- Bottom of a welded cabinet that carries a robot arm on a mobile base. Datum: the middle, y forward, mm.
- Four M10 screws to the base at (±145, ±228). The sheet lies flat on the base's top plate, which has 10 mm holes under the rivet nuts and the key's ways.
- Square tubes of 38.1 are welded on top: along x = ±261, and across at y = ±257.
- Panels outside: inner faces at ±281.1 and ±391.1, corners R60.
- Cable openings 66 x 94 at (±135, 158).
- M4 rivet nuts, hole 6: (±217.5, 0), (±217.5, −180), (−44.5 and −15.5, 109 and 211), (23 and 67, 99 and 221).
- A key must pass at (±261, ±225), (±261, ±140), (±140, ±372), (±70, 364), (±24.5, 340), (±69.5, 340), (196, −306), (230, −306), (196, −348), and the last three turned half round.
- Arm's tilting moment: up to 420 N m.
- 100 a year.

The tubes carry the arm's moment; the sheet only has to pass it from them to the screws. Mild steel welds to the tubes. Laser cutting gives the outline and openings, a jig the rivet nut holes.

Sideways, two screws hold 420 / 0.29 = 1,450 N, or 724 N each. Each screw's centre is 10 mm from the face of a cross tube, so a strip 40 mm wide bends with 7,240 N mm. At 3.04 mm thick that gives about 118 MPa, half of what the steel yields at. A thicker sheet would add mass without need.

The outline is 561.6 x 781.6 mm, 0.3 mm inside the panels, so they slip over after welding. The base screws get 11 mm holes. The 24 key holes are 10 mm, which lets a key reach the screws below with the cabinet in place.

The part in FreeCAD (millimetres):

```python
"""Cabinet floor."""

import FreeCAD as App
import Part
from FreeCAD import Vector

HALF_WIDE, HALF_LONG, CORNER_R = 283, 393, 62
SHEET = 1.9
FLOOR_SHEET = 3.04
FIXING_X = 145
FIXING_Y = 228
HATCH_X, HATCH_Y, HATCH = 135, 158, (66, 94, 8)
KEY_WAY = 10
RIVET_NUT_HOLE = 6
RIVET_NUT_HEAD = 1
SCANNER_X = 226
SCANNER_Y = 336
CAMERA_X = 47
CAMERA_Y = 364
TUBE = 38.1
POST_X = HALF_WIDE - SHEET - RIVET_NUT_HEAD - TUBE / 2
CLEAR = {3: 3.4, 4: 4.5, 5: 5.5, 6: 6.6, 8: 9, 10: 11}


def corners(x, y):
    return [Vector(a * x, b * y, 0) for a in (-1, 1) for b in (-1, 1)]


def pair(x, y=0):
    return [Vector(a * x, y, 0) for a in (-1, 1)]


def disc(d, z0, z1, at):
    return [Part.makeCylinder(d / 2, z1 - z0, p + Vector(0, 0, z0)) for p in at]


def pad(wide, long, r, z0, z1, at=Vector(0, 0, 0)):
    """Extrudes a rounded rectangle."""
    box = Part.makeBox(wide, long, z1 - z0, at + Vector(-wide / 2, -long / 2, z0))
    upright = [e for e in box.Edges if e.BoundBox.ZLength > (z1 - z0) / 2]
    return box.makeFillet(r, upright)


def footprint(inset, z0, z1):
    return pad(2 * (HALF_WIDE - inset), 2 * (HALF_LONG - inset), CORNER_R - inset, z0, z1)


class Unit:
    """A case on a foot plate, with its place in the robot."""

    def __init__(self, wide, long, at):
        self.wide = wide
        self.long = long
        self.at = at

    def screws(self):
        return [self.at + q for q in corners(self.wide / 2 - 8, self.long / 2 + 6)]


ARM_CONTROLLER = Unit(451, 168, Vector(0, -90, 0))
SAFETY_RELAY = Unit(45, 90, Vector(-30, 160, 0))
ROUTER = Unit(60, 110, Vector(45, 160, 0))
SCANNER = Vector(SCANNER_X, -SCANNER_Y, 0)
SCANNER_THREADS = [Vector(-30, 30, 0), Vector(4, 30, 0), Vector(-30, -12, 0)]
CAMERAS = pair(CAMERA_X, CAMERA_Y)
CAMERA_THREADS = pair(22.5, -24)
CORNER_TABS, END_TABS, SIDE_TABS = [(POST_X, -225), (140, -372)], [(-70, -364), (70, -364)], [(POST_X, -140), (POST_X, 140)]


def all_round(corner, end, side):
    """Where a tier of covers is fixed to the chassis, from the points of one cover of each kind. The cover in the middle of the rear has none: it is not fixed to the chassis."""
    return ([p for x, y in corner for p in corners(x, y)] + [Vector(-x, -y, 0) for x, y in end]
            + [Vector(s * x, s * y, 0) for x, y in side for s in (-1, 1)])


UPPER_COVER_SCREWS = all_round(CORNER_TABS, END_TABS, SIDE_TABS)
SENSOR_HANGERS = ([(SCANNER + p) * turn for turn in (1, -1) for p in SCANNER_THREADS]
                  + [u + p for u in CAMERAS for p in CAMERA_THREADS])
KEY_WAYS = UPPER_COVER_SCREWS + SENSOR_HANGERS  # a key reaches these screws from the cabinet, through sills, floor and top plate
CABINET_FLOOR_HOLES = [p for u in (ARM_CONTROLLER, SAFETY_RELAY, ROUTER) for p in u.screws()]

floor = footprint(SHEET + 0.3, 0, FLOOR_SHEET)
cuts = disc(CLEAR[10], -1, FLOOR_SHEET + 1, corners(FIXING_X, FIXING_Y))
cuts += [pad(*HATCH, -1, FLOOR_SHEET + 1, p) for p in pair(HATCH_X, HATCH_Y)]
cuts += disc(KEY_WAY, -1, FLOOR_SHEET + 1, KEY_WAYS)
cuts += disc(RIVET_NUT_HOLE, -1, FLOOR_SHEET + 1, CABINET_FLOOR_HOLES)

result = floor.cut(cuts)
Part.show(result)
```
